In a solenoid ball thrower, a rod links the steel plunger to the dish that strikes the ball.
- Datum: the plunger's front face, which has an M8 thread 16 mm deep. The plunger weighs 0.49 kg; the whole ram should stay near 0.6 kg.
- The rod slides 80 mm in a bronze bush with a 12 mm bore.
- The dish sits on the rod's end in a socket 12 mm across, with its floor 168 mm from the datum. An M6 x 16 screw holds it, with 5.6 mm of its length outside the rod.
- The throw pushes with up to 1,000 N. When the dish falls back onto its buffer, the plunger pulls on the rod with up to 3.0 kN.
- The coil's field must not be led forward past the plunger.
- One a year.

Aluminium answers both the mass and the field. The rod weighs about 50 g, where steel would weigh nearly 150 g, and it draws no field away from the plunger's front.

It is turned from bright bar, and the sliding length is ground to 11.88 mm. Soft aluminium would wear in the bush, so the rod is then hard anodised, 0.04 mm thick, with the threads masked. Half of that coat grows outward, which brings the rod to the 11.92 mm drawn and leaves 0.08 mm in the bush.

The rear end is an M8 stud, 13 mm long over all. Its last 3 mm before the shoulder are relieved to 6.2 mm, so that the shoulder seats flat on the plunger. This neck is the weakest section: 3,000 N on 30 mm² is about 100 MPa, well under what 6061-T6 stands.

The front end has an M6 thread 14 mm deep, which takes the 10.4 mm of screw that enters. Buckling is no concern at 168 mm and 1,000 N.

The part in FreeCAD (millimetres):

```python
"""Push rod."""

import FreeCAD as App
import Part
from FreeCAD import Vector

BAR_T = 15
LEAD = 0.5  # lead-in chamfer
PITCH = {3: 0.5, 4: 0.7, 5: 0.8, 6: 1.0, 8: 1.25}
THREAD_DEPTH = {4: 13, 5: 12, 6: 14, 8: 16}
BULK_TOP = BAR_T / 2
YOKE_T = 6
TUBE_L = 146
TUBE_Z = BULK_TOP + YOKE_T
MUZZLE_Z = TUBE_Z + TUBE_L + YOKE_T
BUSH_FLANGE = 4
PUSH_D = 12
BUFFER = (13.5, 32, 25)  # the dish falls back on it: the 3.8 J of a rebound in 3.3 mm at 2.3 kN, and the 10 J after a shot without a ball in 5.3 mm at 3.7 kN
END_BUFFER = (13.5, 32, 50)  # ISO 10069: takes the ram's 26 J in 12 mm at 4.3 kN, and the 55 J of a shot without a ball in 17 mm
STROKE = 80
PLUNGER_Z = TUBE_Z + TUBE_L - BUSH_FLANGE - END_BUFFER[2] - STROKE  # its front face, at rest
DISH_Z = MUZZLE_Z + BUFFER[2]
DISH_SOCKET = 3
PUSH_L, PUSH_LEAD, STUD_L, RELIEF = DISH_Z + DISH_SOCKET - PLUNGER_Z, 0.7, 13, (6.2, 3)
PUSH_STEPS = [(8, -STUD_L, -RELIEF[1]), (RELIEF[0], -RELIEF[1], 0), (PUSH_D - 0.08, 0, PUSH_L)]


def bore(shape, d, depth, *places):
    """A flat-bottomed hole down from each place."""
    for place in places:
        shape = shape.cut(Part.makeCylinder(d / 2, depth, Vector(*place) - Vector(0, 0, depth)))
    return shape


def pilot_depth(size, depth):
    return depth + 3 * PITCH[size]


def tapped(shape, size, *places):
    """A blind tapped hole with its deeper tap drill."""
    depth = THREAD_DEPTH[size]
    shape = bore(shape, size, depth, *places)
    return bore(shape, size - PITCH[size], pilot_depth(size, depth), *places)


def stepped(steps, lead=LEAD):
    """Radius and height along a stepped shaft (diameter, from, to), with a lead-in at both ends."""
    points = [(d / 2, z) for d, z0, z1 in steps for z in (z0, z1)]
    (r0, z0), (r1, z1) = points[0], points[-1]
    return [(r0 - lead, z0), (r0, z0 + lead), *points[1:-1], (r1, z1 - lead), (r1 - lead, z1)]


def half_section(steps, lead=LEAD):
    points = stepped(steps, lead)
    points = [(0, points[0][1]), *points, (0, points[-1][1])]
    corners = [Vector(r, 0, z) for r, z in points]
    return Part.Face(Part.makePolygon(corners + corners[:1]))


rod = half_section(PUSH_STEPS, lead=PUSH_LEAD).revolve(Vector(0, 0, 0), Vector(0, 0, 1), 360)
rod = tapped(rod, 6, (0, 0, PUSH_L))

result = rod
Part.show(result)
```
